Each of a drone's two spray pumps hangs under the floor on four posts. Design what goes between pump and posts.

Datum: midway between the pump's front pair of threads, on its top face; y runs backward.

- Pump: 0.35 kg, case 44 mm wide, M3 threads in its top at x ±16 mm, y 0 and 44 mm.
- Posts: 5.5 mm hexagons, 20 mm long, with M3 threads in their lower ends at x ±31 mm, y 19 and 73 mm.

The pump is fitted to this piece on the bench, and the pair is then offered up from below. Allow for landings at 3 g and steady pump vibration. It may get wet with fertiliser. 800 a year.

Pump and posts have different hole patterns, both flat, so a flat plate is enough: 5052-H32 sheet, 2 mm thick, cut by laser, tumbled and anodised. It needs no bend and no tool.

The load is small. At 3 g the pump pulls with 0.35 × 9.81 × 3 = 10 N, shared by four posts.

The plate is 76 mm wide and 108 mm long. That leaves 7 mm from the centres of the post holes to the sides and 6 mm to the rear edge, or 5.3 and 4.3 mm of metal beside the holes. All eight holes are 3.4 mm, for M3 with some play. The pump's screws go in from above on the bench, and their heads then sit in the 20 mm space between the posts. The post screws go in from below. At ±31 mm their heads pass beside the 44 mm pump case, so a driver reaches them with the pump in place.

A 36 x 30 mm window and a notch in the front edge take out metal that no screw needs; at least 5 mm stays round the pump's holes.

The part in FreeCAD (millimetres):

```python
"""Pump plate. The origin is the middle of its underside, 25 mm behind the brief's datum."""

import FreeCAD as App
import Part
from FreeCAD import Vector

CLEAR = {2.5: 2.9, 3: 3.4, 4: 4.5, 5: 5.5, 6: 6.6}  # clearance holes, ISO 273
PLATE_T = 2
PUMP_PLATE = (76, 108)
PUMP_POSTS = [(x, y) for x in (-31, 31) for y in (-6, 48)]
PUMP_SCREWS = [(x, y) for x in (-16, 16) for y in (-25, 19)]


def rounded_box(width, depth, height, radius, center):
    """A box with rounded upright edges, center being the middle of its underside."""
    box = Part.makeBox(width, depth, height, center - Vector(width / 2, depth / 2, 0))
    upright = [e for e in box.Edges if e.BoundBox.ZLength > height / 2]
    return box.makeFillet(radius, upright)


plate = rounded_box(*PUMP_PLATE, PLATE_T, 5, Vector(0, 0, 0))

cutters = [
    Part.makeCylinder(CLEAR[3] / 2, PLATE_T + 2, Vector(x, y, -1))
    for x, y in PUMP_POSTS + PUMP_SCREWS
]
cutters.append(rounded_box(36, 30, PLATE_T + 2, 6, Vector(0, -3, -1)))
cutters.append(rounded_box(48, 30, PLATE_T + 2, 5, Vector(0, -PUMP_PLATE[1] / 2, -1)))

result = plate.cut(cutters)
Part.show(result)
```
